This is the base of a rolling cabinet that carries a robot arm; 200 are needed a year. Take x from the cabinet's middle plane and y toward the rear. Four posts of 30 mm square steel tube are welded on top at x ±175, y -195 and 245. Four castors bolt on below, centred at x ±185, y -210 and x ±205, y 250, each with four 7 mm holes on a 58 mm square and a 4 mm flange.

The shell round it leaves a space 513 mm wide, from y -298 to 314. Its front is flat for 98 mm, then sweeps back 17° each side, round an inner radius of 327; inner corner radii are 112 in front and 67 behind. Machine and load weigh 100 kg, which may rest on two castors while the arm leans out, and the cabinet mustn't tip. Two M6 earth points are needed, at (-200, 150) and (-30, 285). Hands reach its edge in service.

Two castors may carry everything, about 490 N each, but each stands close to a post, so bending is small. Weight and thread depth decide the thickness instead. At 12 mm the S235 plate weighs about 28 kg, all of it at the very bottom, where it works against tipping. It also gives the castors' M6 screws full threads without nuts.

The plate is laser cut, because its bowed outline costs no more than a rectangle that way. The outline follows the shell with about 2 mm of air, which leaves room for the castors to stand wide. The outermost castor holes keep over 7 mm to the edge.

Sixteen castor threads and two earth threads are tapped right through. Two of them, at (±156, -181), come up only 1.5 mm from the front posts, where a 3 mm fillet weld all round would run into them. So the weld is left off for 10 mm each way from that corner of each front post, the one toward the middle and the rear. It then ends 6 mm from the thread, and over 90 mm of weld still hold the post. The gap goes on the frame's weld drawing. A 12 mm hole under each post vents the tube during welding and coating. The rim is chamfered 0.3 mm on both faces for the hands.

The model, in FreeCAD:

```python
"""Floor plate."""

import math
import FreeCAD as App
import Part
from FreeCAD import Vector

TOP = 900  # the cabinet's rim above the floor
BREAK = 0.3
HALF, FRONT, REAR = 232, -274, 290  # the rim in plan
FLARE = 2
SKIN = 3
NOSE, SWEEP = 45, 17  # half the flat middle of the front, and the angle by which the front sweeps back
SWEEP_R, FRONT_R, REAR_R = 330, 115, 70
FLOOR_Z = 90
FLOOR = 12
POST_X = 175
POST_Y = (-195, 245)
CASTORS = [(side * x, y) for side in (-1, 1) for x, y in ((185, -210), (205, 250))]  # set wide, against tipping
CASTOR_HOLES = 58


def cos(angle):
    return math.cos(math.radians(angle))


def tan(angle):
    return math.tan(math.radians(angle))


def corners(width, depth, x=0, y=0):
    return [(x + i * width / 2, y + k * depth / 2) for i, k in ((-1, -1), (1, -1), (1, 1), (-1, 1))]


def rims(piece):
    """The outline of a flat piece on both its faces."""
    faces = sorted(piece.Faces, key=lambda f: f.CenterOfMass.z)
    return faces[0].OuterWire.Edges + faces[-1].OuterWire.Edges


def drill(piece, spots, d, depth):
    """Cuts like holes along z out of the piece, from z = 0 up."""
    return piece.cut([Part.makeCylinder(d / 2, depth, Vector(x, y, 0)) for x, y in spots])


SWEEP_X = NOSE + SWEEP_R * tan(SWEEP / 2)


def plan(z, inset=0):
    """The corners of the shell's flats at a height, from the middle of the front round to the right and back."""
    out = (TOP - z) * tan(FLARE) - inset / cos(FLARE)
    nose, side = SWEEP_X + out * tan(SWEEP / 2), HALF + out
    right = [(nose, FRONT - out), (side, FRONT - out + (side - nose) * tan(SWEEP)), (side, REAR + out)]
    return right + [(-x, y) for x, y in right[::-1]]


PLAN_RADII = [SWEEP_R, FRONT_R, REAR_R, REAR_R, FRONT_R, SWEEP_R]


def plan_outline(z, inset):
    points = [Vector(x, y, 0) for x, y in plan(z, inset)]
    arcs = []  # start, middle and end of each rounded corner
    for i, corner in enumerate(points):
        r = PLAN_RADII[i] - inset
        back = (points[i - 1] - corner).normalize()
        ahead = (points[(i + 1) % len(points)] - corner).normalize()
        half = back.getAngle(ahead) / 2
        length = r / math.tan(half)
        middle = corner + (back + ahead).normalize() * (r / math.sin(half) - r)
        arcs.append((corner + back * length, middle, corner + ahead * length))
    edges = []
    for i, arc in enumerate(arcs):
        edges.append(Part.Arc(*arc).toShape())
        edges.append(Part.LineSegment(arc[2], arcs[(i + 1) % len(arcs)][0]).toShape())
    return Part.Face(Part.Wire(edges))


POSTS = [(side * POST_X, y) for side in (-1, 1) for y in POST_Y]  # no weld for 10 mm each way from a front post's inner rear corner, beside a castor thread
EARTH_AT = (-200, 150)
BONDING_AT = (-30, 285)
FLOOR_THREADS = [spot for x, y in CASTORS for spot in corners(CASTOR_HOLES, CASTOR_HOLES, x, y)] + [EARTH_AT, BONDING_AT]

floor = plan_outline(FLOOR_Z + FLOOR, SKIN + 2).extrude(Vector(0, 0, FLOOR))
floor = floor.makeChamfer(BREAK, rims(floor))
floor = drill(floor, POSTS, 12, FLOOR)  # vents of the posts
floor = drill(floor, FLOOR_THREADS, 6, FLOOR)

result = floor
Part.show(result)
```
